This piece joins the two side walls at the top of a wafer cassette and carries its two folding handles. Heights are measured down from the cassette's top plane, where another cassette may stand; nothing may rise above it.

The walls' inner faces are 262.4 mm apart. Each has two lugs, 8 mm wide and 2.5 mm deep, 20 mm either side of the middle, with undersides 10 mm down; lift the walls by these. One M3 screw at each corner reaches 8.9 mm in, 52.75 mm from the middle and 7 mm down.

The handles are 98.5 mm wide over their eyes and turn on two 4 mm rods, 20 mm either side of the middle and 5 mm down. M2.5 countersunk screws with 5.6 mm heads hold the rods' ends. Folded outward, each handle needs a rest 10 mm down. The top frame lies 21.9 mm down; leave 5 mm over it.

The lift is 210 N at the rods. Washed at 60 °C. We need 3,000 a year.

Lugs, handle rests and rods all run to one constant section, so an extruded channel in 6063-T6 does the job and needs only cutting, drilling and tapping.

The floor is 3 mm thick with its top 10 mm down. It reaches under the lugs and stops the folded handles. The underside is then 13 mm down, 8.9 mm above the top frame.

The walls close the channel's ends, and on a plain floor wash water would stand up to 10 mm deep. Two 8 mm holes through the floor let it out. They are on its middle line, 115 mm either side of the middle, clear of the lugs and the handles' rests.

The rims are 6.5 mm wide, over twice the M3 thread tapped into their ends, and 99 mm apart inside, which leaves the handles' eyes 0.25 mm a side. That makes the channel 112 mm wide. Rod holes are 4.1 mm, countersunk from outside so that the screw heads seat on the tray.

Each rod pulls up with 105 N, 111 mm from the wall: 11,700 N mm. At the rod holes about 380 mm³ of section is left, so the stress is 31 MPa, far below yield. The end threads are 10.5 mm deep, for screws that reach 8.9 mm.

The model, in FreeCAD:

```python
"""Top tray. Its z counts up from its underside, 13 mm below the cassette's top plane."""

import FreeCAD as App
import Part
from FreeCAD import Vector

FRAME_FLATS = 276
GROOVE_DEPTH = 7.6
FLOOR_X = FRAME_FLATS / 2 + 0.8
INNER_X = FLOOR_X - GROOVE_DEPTH
M3 = 3
M3_DRILL = 2.5
BODY_THREAD, BODY_DRILL_DEPTH = 10.5, 12.5
TRAY_W, TRAY_H, TRAY_T, TRAY_RIM, TRAY_EDGE_R = 112, 13, 3, 6.5, 0.6
TRAY_SCREW_Y, TRAY_SCREW_Z = (TRAY_W - TRAY_RIM) / 2, 6  # tapped in the ends of the rims
ROD_X = 20
ROD_Z = 8
ROD_HEAD = 5.6  # ISO 10642 M2.5, the smallest that covers the rod's hole
ROD_HOLE = 4.1
DRAIN_X, DRAIN_D = 115, 8  # between the handles' rests and the lugs


def tapped_ends(*places):
    """Cylinders to cut for the M3 corner screws, in both ends of the tray at each (y, z)."""
    holes = []
    for s in (-1, 1):
        for y, z in places:
            point, inward = Vector(s * INNER_X, y, z), Vector(-s, 0, 0)
            holes.append(Part.makeCylinder(M3 / 2, BODY_THREAD, point, inward))
            holes.append(Part.makeCylinder(M3_DRILL / 2, BODY_DRILL_DEPTH, point, inward))
    return holes


TRAY_HALF = [(TRAY_W / 2, 0), (TRAY_W / 2, TRAY_H), (TRAY_W / 2 - TRAY_RIM, TRAY_H), (TRAY_W / 2 - TRAY_RIM, TRAY_T)]
TRAY_SECTION = TRAY_HALF + [(-y, z) for y, z in reversed(TRAY_HALF)]

points = [Vector(-INNER_X, y, z) for y, z in TRAY_SECTION]
section = Part.Face(Part.makePolygon(points + points[:1]))
part = section.extrude(Vector(2 * INNER_X, 0, 0))
long_edges = [e for e in part.Edges if e.BoundBox.XLength > INNER_X]
part = part.makeFillet(TRAY_EDGE_R, long_edges)

for hole in tapped_ends((-TRAY_SCREW_Y, TRAY_SCREW_Z), (TRAY_SCREW_Y, TRAY_SCREW_Z)):
    part = part.cut(hole)

# rod holes
for s in (-1, 1):
    for e in (-1, 1):
        point, inward = Vector(s * ROD_X, e * TRAY_W / 2, ROD_Z), Vector(0, -e, 0)
        part = part.cut(Part.makeCylinder(ROD_HOLE / 2, 2 * TRAY_RIM, point, inward))
        part = part.cut(Part.makeCone(ROD_HEAD / 2, 0, ROD_HEAD / 2, point, inward))

# drain holes through the floor
for s in (-1, 1):
    part = part.cut(Part.makeCylinder(DRAIN_D / 2, TRAY_H, Vector(s * DRAIN_X, 0, 0), Vector(0, 0, 1)))

result = part
Part.show(result)
```
